The outer ring of a reducer's input bearing must be clamped, because any end play there becomes backlash. Heights start at the floor of the recess round the bearing.

- Bearing: outer ring 32 mm outside and about 28.2 inside; its face stands 0.15 proud of the floor.
- Recess: 50 mm across, 3.15 deep, with four M3 threads on 40, 8 deep.
- A nut 27 mm across turns in the middle, from the bearing's face upwards.
- Another nut, 48 mm across, turns above 3.65, over the screws.
- Thrust: 210 N at rated load, three times that in an emergency stop.
- In grease, warm or cold; 1,200 a year.

A flat ring is all this needs. It is cut by laser from 3 mm C45 sheet, drilled and countersunk in a jig, and deburred.

Its 49 mm outside drops freely into the recess. The 29.5 mm bore leaves 1.25 mm round the turning nut and still covers the bearing's outer ring from 29.5 to 32 mm. Because that ring stands 0.15 mm proud, the screws press the plate on the bearing and not on the recess floor.

Resting on the bearing, the plate ends level with the recess rim, only 0.5 mm below the second nut. Raised screw heads would hit it. The four 3.4 mm holes are therefore countersunk, and their M3 heads lie 0.1 mm below the surface.

The model, in CadQuery:

```python
"""Retainer. z = 0 is its underside, which rests on the bearing, 0.15 above the recess floor; the heads sink into the top."""

import math
import cadquery as cq

CLEARANCE = {3: 3.4, 4: 4.5, 5: 5.5}  # ISO 273 medium holes
RETAINER_BORE, RETAINER_D, RETAINER_T = 29.5, 49, 3  # clamps the input bearing's outer ring
RETAINER_PCD = 40
RETAINER_SCREW = 3
RETAINER_SCREWS = 4
RETAINER_ANGLE = 22.5
RETAINER_HEAD_D = 6.72
RETAINER_SUNK = 0.1


def polar(radius, angle):
    return radius * math.cos(math.radians(angle)), radius * math.sin(math.radians(angle))


def circle_places(pcd, count, start=0):
    return [polar(pcd / 2, start + 360 * k / count) for k in range(count)]


RETAINER_PLACES = circle_places(RETAINER_PCD, RETAINER_SCREWS, RETAINER_ANGLE)

retainer = (
    cq.Workplane("XY")
    .circle(RETAINER_D / 2)
    .circle(RETAINER_BORE / 2)
    .extrude(RETAINER_T)
    .faces(">Z")
    .workplane(origin=(0, 0, 0))
    .pushPoints(RETAINER_PLACES)
    .cskHole(CLEARANCE[RETAINER_SCREW], RETAINER_HEAD_D + 2 * RETAINER_SUNK, 90)
)

result = retainer
```
